One jaw of a phone clamp moves, and this is it. Datum: middle of the clamp's face with the jaw shut, x along the clamp, y rearward, in mm; the jaw is on the -x side. It runs in a trough 28 wide, from x -30.7 to 23.6, between a plate at y 2.0 and a back arched from y 10.2 in the middle to 7.5 at the sides. It opens by 29. Two pegs in the trough, at z ±5.7 to ±11.3 with faces at x -8.2 and tips at y 4.05, must stop it against a 100 N pull. A spring, 6.4 across, sits on a fixed 3 mm rod at y 6.8 and must draw the jaw shut with up to 12 N. Rod and spring go in from the left after the trough is closed; the rod's head is 6.2 across and holds the spring at x -32.8. A plug, with a head 8.4 across and 1 thick and a skirt 6.7 across, then shuts the way in. A rubber pad, 27.6 high, grips at x -30.5 from y -0.8 to -17; its tenon is 20.2 high and 2 deep, from y -2.9 to -12.6. Fingers must find a hold. Yearly: 50,000.

The jaw must not tip or jam when open, so it sits on a long tongue, 27.6 mm wide and reaching x 23.2. Fully open, 25 mm of it is still in the trough. The spring pulls about 16 mm behind the pad's centre, and at a friction of 0.3 it would jam only beyond 25 / 0.6 = 42 mm.

It is moulded in PC-ABS, with a slide from the left for the outside and the bore, and slides from the right for the pad's pocket and the rod's hole. Three bays are cored from behind. The outer two run over the pegs and end in a 2.4 mm wall. At 50 N each, over a 7.6 mm span, that wall bends at about 9 MPa. The middle bay holds the spring, which pushes on its end wall; the rod passes through a 3.4 mm hole there.

A 6.9 mm bore through the jaw lets spring and rod head in, with a shallow seat for a plug. A pocket takes the pad's tenon, so the phone's drag does not rest on glue alone. A curved ridge outside gives fingers a hold.

The part in FreeCAD (millimetres):

```python
"""Sliding jaw. The left jaw on its tongue, as it stands when shut. Origin: the middle of the clamp's face."""

import math
import FreeCAD as App
import Part
from FreeCAD import Vector

DRAFT = 0.6  # degrees; the bores and the pad's pocket are straight
WALL = 1.7  # wall left in front of the cells in the base
CLAMP_HALF, CLAMP_H = 30.7, 32
CLAMP_DEPTH, CLAMP_EDGE_DEPTH = 11.8, 8.4  # the back is an arc through these
JAW_IN, JAW_OUT = 34.1, 38.7  # inner and outer face at the root
JAW_TIP = (34.7, 37.4)
JAW_REACH, JAW_CORNER = 18.5, 8
JAW_H = (32.3, 30.4)  # root, tip
RAIL_X = 33  # the two rails beside the pad
RIDGE_Y, RIDGE_H, RIDGE_L = -2.8, 2.4, 31
PAD_H = 27.6
PLUG_D, PLUG_T = 8.4, 1
SPRING_Y = 6.8
CLAMP_WALL, TROUGH_H, SLIDE_PLAY = 1.6, 28, 0.2
PLATE_PAD_Y = 2
TONGUE_END, STOP_FACE, SPRING_SEAT = 23.2, 20.8, 21.6
BAY_FLOOR_Y, SIDE_BAY = 3.65, (4.7, 12.3)
SPRING_FLOOR_Y, SPRING_BAY = 3.2, 7
ROD_D = 3
JAW_BORE = 6.9
TENON_X, TENON_Y, TENON_H = 36.4, (-3, -12.5), 20  # the pad is glued to the jaw, and its tenon takes the phone's drag


def tan(degrees):
    return math.tan(math.radians(degrees))


def bore(d, x0, x1):
    """A straight round hole along x, at the height of the spring."""
    return Part.makeCylinder(d / 2, x1 - x0, Vector(x0, SPRING_Y, 0), Vector(1, 0, 0))


def rounded(corners):
    """A closed flat wire through corners (x, y, z) or (x, y, z, radius)."""
    points = [Vector(*c[:3]) for c in corners]
    paths = []
    for i, corner in enumerate(corners):
        p = points[i]
        radius = corner[3] if len(corner) == 4 else 0
        if not radius:
            paths.append([p])
            continue
        a = (points[i - 1] - p).normalize()
        b = (points[(i + 1) % len(points)] - p).normalize()
        half_angle = a.getAngle(b) / 2
        setback = radius / math.tan(half_angle)
        middle = (a + b).normalize() * (radius / math.sin(half_angle) - radius)
        paths.append([p + a * setback, p + middle, p + b * setback])
    edges = []
    for path, following in zip(paths, paths[1:] + paths[:1]):
        if len(path) == 3:
            edges.append(Part.Arc(*path).toShape())
        edges.append(Part.LineSegment(path[-1], following[0]).toShape())
    return Part.Wire(edges)


def prism(corners, direction):
    return Part.Face(rounded(corners)).extrude(direction)


def above_and_below(corners):
    """The corners for z > 0, followed by their mirror images."""
    return [*corners, *[(c[0], c[1], -c[2], *c[3:]) for c in corners[::-1]]]


def drafted(xs, zs, y0, y1, radius=0):
    """A block between two limits in x and z at y0, that narrows toward y1."""
    wires = []
    for y, inset in ((y0, 0), (y1, abs(y1 - y0) * tan(DRAFT))):
        x_min, x_max = xs[0] + inset, xs[1] - inset
        z_min, z_max = zs[0] + inset, zs[1] - inset
        r = radius - inset if radius else 0
        wires.append(rounded([(x_min, y, z_min, r), (x_max, y, z_min, r), (x_max, y, z_max, r), (x_min, y, z_max, r)]))
    return Part.makeLoft(wires, True, True)


def clamp_back(inset=0):
    """The clamp's section in y and z, out to its arched back, drawn out along x."""
    sag = CLAMP_DEPTH - CLAMP_EDGE_DEPTH
    radius = ((CLAMP_H / 2) ** 2 + sag ** 2) / (2 * sag)
    return Part.makeCylinder(radius - inset, 100, Vector(-50, CLAMP_DEPTH - radius, 0), Vector(1, 0, 0))


def jaw_side():
    """A jaw seen from the end of the clamp."""
    half_root, half_tip = JAW_H[0] / 2, JAW_H[1] / 2
    upper = [(0, CLAMP_DEPTH + 1, half_root - (CLAMP_DEPTH + 1) * tan(DRAFT)), (0, 0, half_root, 80), (0, -JAW_REACH, half_tip, JAW_CORNER)]
    return prism(above_and_below(upper), Vector(50, 0, 0))


def jaw_skin():
    """The right jaw with its base, rails and finger ridge; the left one is the same, turned over."""
    rear = CLAMP_DEPTH + 1
    z = -CLAMP_H
    height = Vector(0, 0, 2 * CLAMP_H)
    inside = Part.makePolygon([
        Vector(JAW_TIP[1], -JAW_REACH - 1, z), Vector(RAIL_X + 0.4, -JAW_REACH - 1, z), Vector(RAIL_X, 0, z), Vector(CLAMP_HALF, 0, z),
        Vector(CLAMP_HALF + rear * tan(DRAFT), rear, z), Vector(JAW_OUT - 0.2, rear, z)])
    outside = Part.Arc(Vector(JAW_OUT - 0.2, rear, z), Vector(JAW_OUT, 0, z), Vector(JAW_TIP[1], -JAW_REACH - 1, z)).toShape()
    jaw = Part.Face(Part.Wire(inside.Edges + [outside])).extrude(height)
    jaw = jaw.common(jaw_side()).common(clamp_back())
    outer = max(jaw.Faces, key=lambda f: f.CenterOfMass.x)
    jaw = jaw.makeFillet(1.2, [e for e in outer.Edges if e.CenterOfMass.y < CLAMP_EDGE_DEPTH])

    seat = prism([(JAW_IN, 0, z), (JAW_TIP[0], -JAW_REACH - 1, z), (RAIL_X - 1, -JAW_REACH - 1, z), (RAIL_X - 1, 0, z)], height)
    pad = prism(above_and_below([(0, 0, PAD_H / 2 + 0.1), (0, -JAW_REACH - 1, PAD_H / 2 + 0.3)]), Vector(50, 0, 0))
    jaw = jaw.cut(seat.common(pad))

    crest = JAW_OUT + RIDGE_H
    sweep_r = ((RIDGE_L / 2) ** 2 + RIDGE_H ** 2) / (2 * RIDGE_H)
    ridge = Part.Face(rounded([(crest - 3.2, RIDGE_Y + 1.8, 0), (crest + 0.7, RIDGE_Y, 0, 0.5), (crest - 2, RIDGE_Y - 1.3, 0, 2), (crest - 3.2, RIDGE_Y - 3.4, 0)]))
    hub, axis = Vector(crest - sweep_r, 0, 0), Vector(0, 1, 0)
    span = math.degrees(math.asin((RIDGE_L / 2 - 0.8) / sweep_r))
    ridge.rotate(hub, axis, -span)
    jaw = jaw.fuse(ridge.revolve(hub, axis, 2 * span)).removeSplitter()

    tenon = above_and_below([(RAIL_X, y, TENON_H / 2, 1.5) for y in TENON_Y])
    jaw = jaw.cut(prism(tenon, Vector(TENON_X - RAIL_X, 0, 0)))  # takes the pad
    for cell in ((5.7, 13.8), (-13.8, -5.7)):  # the base is cored from behind
        jaw = jaw.cut(drafted((CLAMP_HALF + 1.7, JAW_OUT - 1.8), cell, rear, WALL, 1))
    return jaw


def cored(xs, zs, inset, y):
    """A drafted block from the plane at y back to an arc that follows the clamp's back; here it is the tongue."""
    return drafted(xs, zs, y, CLAMP_DEPTH).common(clamp_back(inset))


half = TROUGH_H / 2 - SLIDE_PLAY
rear = CLAMP_DEPTH - CLAMP_WALL
jaw = jaw_skin().rotated(Vector(0, 0, 0), Vector(0, 1, 0), 180)
tongue = cored((-CLAMP_HALF - 1, TONGUE_END), (-half, half), CLAMP_WALL + SLIDE_PLAY, PLATE_PAD_Y + 0.15)
jaw = jaw.fuse(tongue).removeSplitter()

lean = (rear - SPRING_Y) * tan(DRAFT)
side_bays = [(bay, STOP_FACE, BAY_FLOOR_Y) for bay in (SIDE_BAY, (-SIDE_BAY[1], -SIDE_BAY[0]))]
for bay, end, floor in (((-SPRING_BAY / 2, SPRING_BAY / 2), SPRING_SEAT, SPRING_FLOOR_Y), *side_bays):
    jaw = jaw.cut(drafted((-CLAMP_HALF + 0.1, end + lean), bay, rear, floor))

jaw = jaw.cut(bore(PLUG_D + 0.3, -JAW_OUT - 1, -JAW_OUT + PLUG_T + 0.05))
jaw = jaw.cut(bore(JAW_BORE, -JAW_OUT, -CLAMP_HALF + 0.3))
jaw = jaw.cut(bore(ROD_D + 0.4, SPRING_SEAT - 1, TONGUE_END))

result = jaw.removeSplitter()
Part.show(result)
```
